- The inner half of a bottle jack's pump handle, which also works the release valve.
- It slips into a socket of 22.5 mm bore, 71 mm long, made of 3 mm sheet.
- The hand pushes with up to 450 N, 412 mm from the socket's mouth, on an outer half that the user adds.
- That outer half is a tube, 25 mm outside and 21 mm inside, with an L-shaped slot 5 mm wide. The slot's cross arm is 10 mm from the tube's end.
- The release screw's head is 11.9 mm in diameter and stands 12 mm out of the jack. A 4 mm cross pin, 22 mm long, goes through it 7.5 mm out.
- No loose piece may exceed 350 mm.
- Thrown about in vehicles; 50,000 a year.

A tube does both jobs, because the release screw's head can enter its bore. I take S355 tube, 25 mm outside with a 5 mm wall, sawn to 280 mm and turned at both ends.

The socket end is 22 mm in diameter and carries a slot 5 mm wide and 8 mm deep for the release screw's cross pin. A cone 63 mm up stops it in the socket. Just before the cone a short neck of 21.6 mm keeps the bending load off the socket's thin rim. The neck sees about 185 N·m on 759 mm³, or 245 MPa, against 355.

The other end is a spigot, 20.4 mm in diameter and 50 mm long, for the outer tube. A reamed 3.97 mm hole, 10 mm from its shoulder, holds a pressed pin that locks in the L-shaped slot.

The part in FreeCAD (millimetres):

```python
"""Handle. Its shoulder and neck keep the load off the socket's two rims. Its slotted plug also turns the release screw."""

import FreeCAD as App
import Part
from FreeCAD import Vector

HANDLE_D, HANDLE_WALL, HANDLE_L, HANDLE_SLOT, HANDLE_SLOT_L = 25, 5, 280, 5, 8
HANDLE_PLUG, HANDLE_PLUG_L, HANDLE_NECK, HANDLE_SPIGOT, HANDLE_SPIGOT_L = 22, 63, 21.6, 20.4, 50  # for the socket and for the extension
BAYONET_Z = 10


def turned(*profile):
    """Revolves a profile of (diameter, z) points about Z."""
    points = [Vector(d / 2, 0, z) for d, z in profile]
    face = Part.Face(Part.makePolygon(points + points[:1]))
    return face.revolve(Vector(0, 0, 0), Vector(0, 0, 1), 360)


CROSS_PIN_HOLE = 3.97
HANDLE_FOOT = [(HANDLE_PLUG - 1, 0), (HANDLE_PLUG, 1), (HANDLE_PLUG, HANDLE_PLUG_L - 5), (HANDLE_NECK, HANDLE_PLUG_L - 4), (HANDLE_NECK, HANDLE_PLUG_L - 1), (HANDLE_D, HANDLE_PLUG_L + 2)]
HANDLE_END = [(HANDLE_SPIGOT - 1, HANDLE_L), (HANDLE_SPIGOT, HANDLE_L - 1), (HANDLE_SPIGOT, HANDLE_L - HANDLE_SPIGOT_L), (HANDLE_D, HANDLE_L - HANDLE_SPIGOT_L)]
HANDLE_PIN_Z = HANDLE_L - HANDLE_SPIGOT_L + BAYONET_Z

bore = HANDLE_D - 2 * HANDLE_WALL

r = HANDLE_SLOT / 2
z = HANDLE_SLOT_L - r
slot_end = Part.Arc(Vector(-HANDLE_D, r, z), Vector(-HANDLE_D, 0, HANDLE_SLOT_L), Vector(-HANDLE_D, -r, z)).toShape()
slot_sides = Part.makePolygon([Vector(-HANDLE_D, -r, z), Vector(-HANDLE_D, -r, -r), Vector(-HANDLE_D, r, -r), Vector(-HANDLE_D, r, z)])
slot = Part.Face(Part.Wire([slot_end] + slot_sides.Edges)).extrude(Vector(2 * HANDLE_D, 0, 0))

pin_hole = Part.makeCylinder(CROSS_PIN_HOLE / 2, 2 * HANDLE_D, Vector(-HANDLE_D, 0, HANDLE_PIN_Z), Vector(1, 0, 0))
handle = turned((bore, 0), *HANDLE_FOOT, *HANDLE_END[::-1], (bore, HANDLE_L)).cut(slot).cut(pin_hole)

result = handle
Part.show(result)
```
